This part closes the top of a service robot's frame and carries its turning head. Take x sideways, y rearward and heights from its underside, in mm. The neck's bearing housing hangs at (0, 57), with a 46 spigot and M3 screws from below on a 41 square. Its motor hangs at (0, 105), with a 12 boss and M3 screws from above at (±13.4, 104.2 and 119.8).

On top sit a sensor, M3 at (±7, 17), two M5 stop screws at (±32.4, 68.8) with nuts beneath, and a grommet for a 12 hole at (0, 2). Screws from above enter threaded posts, M3 at (±92; −10, 15, 40), and arm brackets, M4 at (±109.5; −5, 35). The deck is screwed down, M3, at (±33.2; 23.8, 90.2). The rear shell is screwed forward, M3, at x ±34, 14 high, against a face at y 140. A 20 N push acts on the head 250 up. Yearly need: 2,000.

Nearly everything here lies in one plane, so I make it from one sheet, with a single bend for the rear shell's screws. Laser cutting places all the holes in one setting, which keeps the motor's distance from the neck true.

The push makes 20 × 0.25 = 5 N m. Across the housing's 41 mm screw square that is about 120 N, or 60 N a screw, which 2 mm mild steel carries.

The plate is 248 mm wide where posts and arm brackets need it. Behind them it narrows to a tail 82 mm wide, since only the motor and the rear lip are left there. The lip rises to 21 mm, well past its screws.

Where a screw has no thread of its own to enter (housing, sensor, deck, rear shell), I cut 4.2 mm holes for press-in M3 nuts, because 2 mm of sheet holds only four turns. Motor, posts and arm brackets bring their own threads and get clearance holes. The spigot's hole is 46.2 mm, so the housing centres itself.

The model, in build123d:

```python
"""Neck plate. Heights here are from the floor: its underside lies at 653."""

import math
from build123d import *

X, Y, Z = Vector(1, 0, 0), Vector(0, 1, 0), Vector(0, 0, 1)
SIDES = (1, -1)  # left, right
M3_CLEAR, M4_CLEAR, M5_CLEAR = 3.4, 4.5, 5.5
NECK_Y = 57
DECK_SCREW_R = 47
SHOULDER_Y, SHOULDER_Z = 15, 615
SHEET = 1.5
THICK_SHEET = 2
CLINCH_NUTS = {2.5: (4.2, 6.3, 1.5), 3: (4.2, 6.3, 1.5), 4: (5.4, 7.9, 2)}
M3_CLINCH = CLINCH_NUTS[3][0]
SMALL_GROMMET = (12, 8, 16, 6)
UPRIGHT_X = 80
UPRIGHT_SCREW_X, UPRIGHT_SCREW_YS = 92, (-25, 0, 25)
NECK_PLATE_Z, NECK_PLATE, NECK_CABLE_Y = 653, [(124, -22), (124, 52), (60, 104), (41, 128), (41, 136)], 2  # underside, half outline
NECK_LIP, NECK_LIP_SCREWS = 17, (34, 667)  # at its back, for the rear shell: length; x, z
BEARING_6806 = (30, 42, 7, 34.2)
NECK_HOUSING = (30, (52, 52), (41, 41))
SPIGOT_WALL = 2
MODULE = 1
PINION_TEETH = 24
SHOULDER_TEETH = 48
NECK_TEETH = 72
SHOULDER_SPAN, NECK_SPAN = (MODULE * (PINION_TEETH + teeth) / 2 for teeth in (SHOULDER_TEETH, NECK_TEETH))
MOTOR_BOSS = 12
MOTOR_OFFSET = 7
MOTOR_PCD = 31
STRUT = (7, 40, 10)
SHOULDER_X = UPRIGHT_X + SHEET + STRUT[1]
SHOULDER_SCREWS = 40
SHOULDER_SCREW_IN = 12
NECK_STOPS = (34.5, 70)
NECK_HOME = 40
HOME_HOLES = 14


def sin(degrees):
    return math.sin(math.radians(degrees))


def cos(degrees):
    return math.cos(math.radians(degrees))


def spots(way, points):
    """Places at some points, with their z along a way."""
    return [Plane(Vector(p), z_dir=way).location for p in points]


NECK_LIP_SEATS = [Vector(way * NECK_LIP_SCREWS[0], NECK_PLATE[-1][1] + 2 * THICK_SHEET, NECK_LIP_SCREWS[1]) for way in SIDES]
DECK_SEATS = [Vector(DECK_SCREW_R * cos(angle), NECK_Y + DECK_SCREW_R * sin(angle), NECK_PLATE_Z + THICK_SHEET) for angle in range(45, 360, 90)]


def grid(across, along, x=0, y=0):
    return [(x + a * across / 2, y + b * along / 2) for a in SIDES for b in SIDES]


def polar(r, angles, x=0, y=0):
    return [(x + r * cos(angle), y + r * sin(angle)) for angle in angles]


def both_sides(half):
    return [*half, *[(-u, v) for u, v in half[::-1]]]


def moved(frame, points):
    return [(frame * Pos(*p)).position for p in points]


def cut_circles(points, d):
    with Locations(*[tuple(p)[:2] for p in points]):
        Circle(d / 2, mode=Mode.SUBTRACT)


def cut_slots(points, d, travel):
    """Round holes that are drawn out along x by a travel."""
    if not travel:
        return cut_circles(points, d)
    with Locations(*points):
        SlotCenterToCenter(travel, d, mode=Mode.SUBTRACT)


def cut_holes(points, way, d, depth=THICK_SHEET + 0.5):
    with Locations(*spots(way, points)):
        Hole(d / 2, depth)


def flange(start, end, out, up, length, t=SHEET, angle=90):
    """A flange bent up from a sheet's edge on a radius of one thickness; start and end lie on the face that is inside the bend."""
    start, end = Vector(start), Vector(end)
    edge, axis = Face(Wire.make_polygon([start, end, end - up * t, start - up * t])), Axis(start + up * t, out.cross(up))
    return [Solid.revolve(edge, angle, axis), Solid.extrude(edge.rotate(axis, angle), (out * cos(angle) + up * sin(angle)) * length)]


SHOULDER_FRAMES = {side: Plane((side * SHOULDER_X, SHOULDER_Y, SHOULDER_Z), Y * side, X * side).location for side in SIDES}
UPRIGHT_SEATS = [(side * UPRIGHT_SCREW_X, SHOULDER_Y + y) for side in SIDES for y in UPRIGHT_SCREW_YS]
SHOULDER_SEATS = [(way * SHOULDER_SCREWS / 2, NECK_PLATE_Z + THICK_SHEET - SHOULDER_Z, -SHOULDER_SCREW_IN) for way in SIDES]


def cut_housing_holes(bearing, housing, travel=0):
    cut_slots([(0, 0)], bearing[1] + 2 * SPIGOT_WALL + 0.2, travel)
    cut_circles(grid(*housing[2]), M3_CLINCH)


MOTOR_SEATS = polar(MOTOR_PCD / 2, (30, 150, 210, 330), 0, -MOTOR_OFFSET)
NECK_STOP_SEATS = polar(NECK_STOPS[0], [270 + way * NECK_STOPS[1] for way in SIDES])


def home_seats(home):
    return polar(HOME_HOLES / 2, (0, 180), 0, home)


def cut_drive_holes(bearing, housing, span, home):
    """For a bearing housing, its gear motor and the home sensor."""
    cut_housing_holes(bearing, housing)
    with Locations((0, -span)):
        cut_circles([(0, 0)], MOTOR_BOSS + 0.3)
        cut_circles(MOTOR_SEATS, M3_CLEAR)
    cut_circles(home_seats(home), M3_CLINCH)


(half, rear), top = NECK_PLATE[-1], NECK_PLATE_Z + THICK_SHEET
with BuildPart() as plate:
    with BuildSketch(Plane.XY.offset(NECK_PLATE_Z)) as outline:
        Polygon(*both_sides(NECK_PLATE), align=None)
        fillet([corner for corner in outline.vertices() if corner.Y < rear - 1], 8)
        with Locations(Location((0, NECK_Y), 180)):
            cut_drive_holes(BEARING_6806, NECK_HOUSING, NECK_SPAN, NECK_HOME)
            cut_circles(NECK_STOP_SEATS, M5_CLEAR)
        cut_circles(UPRIGHT_SEATS, M3_CLEAR)
        cut_circles([p for frame in SHOULDER_FRAMES.values() for p in moved(frame, SHOULDER_SEATS)], M4_CLEAR)
        cut_circles(DECK_SEATS, M3_CLINCH)
        cut_circles([(0, NECK_CABLE_Y)], SMALL_GROMMET[0])
    extrude(amount=THICK_SHEET)
    add(flange((-half, rear, top), (half, rear, top), Y, Z, NECK_LIP, THICK_SHEET))
    cut_holes(NECK_LIP_SEATS, Y, M3_CLINCH)

result = plate.part
```
